Inside a tubular gauging mandrel of 30 mm bore, air has to get from a push-in fitting to a jet bar that lies across the tube. Measure back from the plane of the jets, along the tube's axis. The bar's M5 port opens at 4 mm, with 5.8 mm of thread. Hands and spanners reach in only through side windows, 28 mm wide with round ends, that begin at 15 mm; the shortest ends at 52. The fitting has an M5 thread 4 mm long and must start inside the window. Up to three Ø4 tubes from stations further forward run past, 10 mm above the axis. The air is at up to 3 bar and moist, and while gauging the jets open 0.72 mm² at most. Four in each mandrel make 48 a year.

The port is hidden under a land of the mandrel, so the stem is really an extension that brings the joint out into the window. At 41 mm it puts the fitting's seat 45 mm behind the jets, inside even the shortest window.

The shank is Ø8. Only the last 10 mm swell to Ø14, for the fitting's seat and two spanner flats 12 mm apart. The passing tubes come down to 8 mm above the axis and the boss reaches 7, so they clear it however the thread stops.

The front end is M5 with a 2 mm bore. That is 3.1 mm², over four times the jets' opening, so the stem hardly throttles. A wider bore would thin the thread's relief, which has 0.9 mm of wall. From the fitting end a 4.2 mm hole runs 30 mm deep and spares a long thin drill. Stainless 303 turns well and does not rust in moist air.

The model, in build123d:

```python
"""Stem.

x runs back along the tube from the shoulder that seats round the bar's port, 4 mm behind the plane of the jets.
"""

from dataclasses import dataclass
from build123d import *

PX = (1, 0, 0)
NX = (-1, 0, 0)
COARSE = {3: 0.5, 4: 0.7, 5: 0.8, 6: 1, 8: 1.25, 10: 1.5, 12: 1.75}
POINT = 0.3  # a drill's point, in diameters
FEED_BORE = 2
STEM_D, STEM_BOSS, STEM_L, STEM_BOSS_L, STEM_THREAD_L, STEM_FLATS = 8, 14, 41, 10, 4.5, 12


@dataclass(frozen=True)
class Holes:
    """Like holes that go in at `places` along one way. `d` and `depth` are those of the drill's full diameter."""
    places: list
    along: tuple
    d: float
    depth: float
    through: bool = False
    flat: bool = False
    thread: tuple = None  # major diameter, pitch, depth
    fit: tuple = None  # reamed, bored or ground: diameter, depth
    sunk: tuple = None  # counterbore: diameter, depth
    lead: float = 0
    root: float = 0  # radius at the floor of the widest step

    def steps(self):
        return sorted([(s[0], s[-1]) for s in (self.sunk, self.thread, self.fit) if s] + [(self.d, self.depth)], reverse=True)


def drilled(d, places, along, depth, **more):
    return Holes(places, along, d, depth, **more)


def tapped(m, places, along, depth, through=False, drill_to=None, **more):
    d, pitch = m if isinstance(m, tuple) else (m, COARSE[m])
    core = round(d - pitch + 0.001, 1)
    return Holes(places, along, core, drill_to or depth + (0 if through else 2.5 * pitch), through=through, thread=(d, pitch, depth), **more)


def section(outside, inside=()):
    """Half section of a turned piece about X. Corners are (x, diameter) or (x, diameter, chamfer), front to rear."""
    inner = broken(inside, -1) or [(outside[0][0], 0), (outside[-1][0], 0)]
    corners = [(x, d / 2) for x, d in broken(outside, 1) + inner[::-1]]
    return Face(Wire.make_polygon([c for k, c in enumerate(corners) if c != corners[k - 1]]))


def broken(corners, side):
    """The corners with their chamfers drawn in; side is 1 outside and -1 in a bore."""
    out = []
    for k, (x, d, *edge) in enumerate(corners):
        if not edge:
            out.append((x, d))
        elif k + 1 < len(corners) and corners[k + 1][0] > x:
            out += [(x, d - 2 * side * edge[0]), (x + edge[0], d)]
        else:
            out += [(x - edge[0], d), (x, d - 2 * side * edge[0])]
    return out


def drill(*tables):
    """Cuts the holes into the part that is being built."""
    for holes in tables:
        corners, reached = [], 0
        for d, depth in holes.steps():
            if depth > reached:
                corners, reached = corners + [(reached, d), (depth, d)], depth
        if holes.lead:
            corners[0] = (0, corners[0][1] + 2 * holes.lead)
            corners.insert(1, (holes.lead, corners[1][1]))
        if not (holes.through or holes.flat):
            corners.append((reached + POINT * holes.d, 0))
        half = section(corners)
        if holes.root:
            d, depth = holes.steps()[0]
            half = half.fillet_2d(holes.root, half.vertices().sort_by_distance((depth, d / 2))[:1])
        room = Solid.revolve(half, 360, Axis.X).rotate(Axis.Y, -90)
        add([room.moved(Plane(p, z_dir=holes.along).location) for p in holes.places], mode=Mode.SUBTRACT)


def block(x, y, z, mode=Mode.ADD):
    """A box between two values of x, of y and of z."""
    with Locations((sum(x) / 2, sum(y) / 2, sum(z) / 2)):
        Box(x[1] - x[0], y[1] - y[0], z[1] - z[0], mode=mode)


def both(half):
    return (-half, half)


def groove(x0, x1, root, outer):
    return section([(x0, outer + 1), (x1, outer + 1)], [(x0, root), (x1, root)])


STEM_RELIEF = (-1.3, 0, 3.8)
STEM_OUT = [(-STEM_THREAD_L, 5, 0.5), (0, 5), (0, STEM_D), (STEM_L - STEM_BOSS_L, STEM_D), (STEM_L - STEM_BOSS_L, STEM_BOSS, 1.5), (STEM_L, STEM_BOSS, 0.5)]
STEM_HOLES = [tapped(5, [(STEM_L, 0, 0)], NX, 6, drill_to=30), drilled(FEED_BORE, [(-STEM_THREAD_L, 0, 0)], PX, 16, through=True)]

with BuildPart() as part:
    revolve(section(STEM_OUT), Axis.X)
    revolve(groove(*STEM_RELIEF, 5), Axis.X, mode=Mode.SUBTRACT)
    block(both(STEM_L), both(STEM_BOSS), both(STEM_FLATS / 2), Mode.INTERSECT)
    drill(*STEM_HOLES)

result = part.part
```
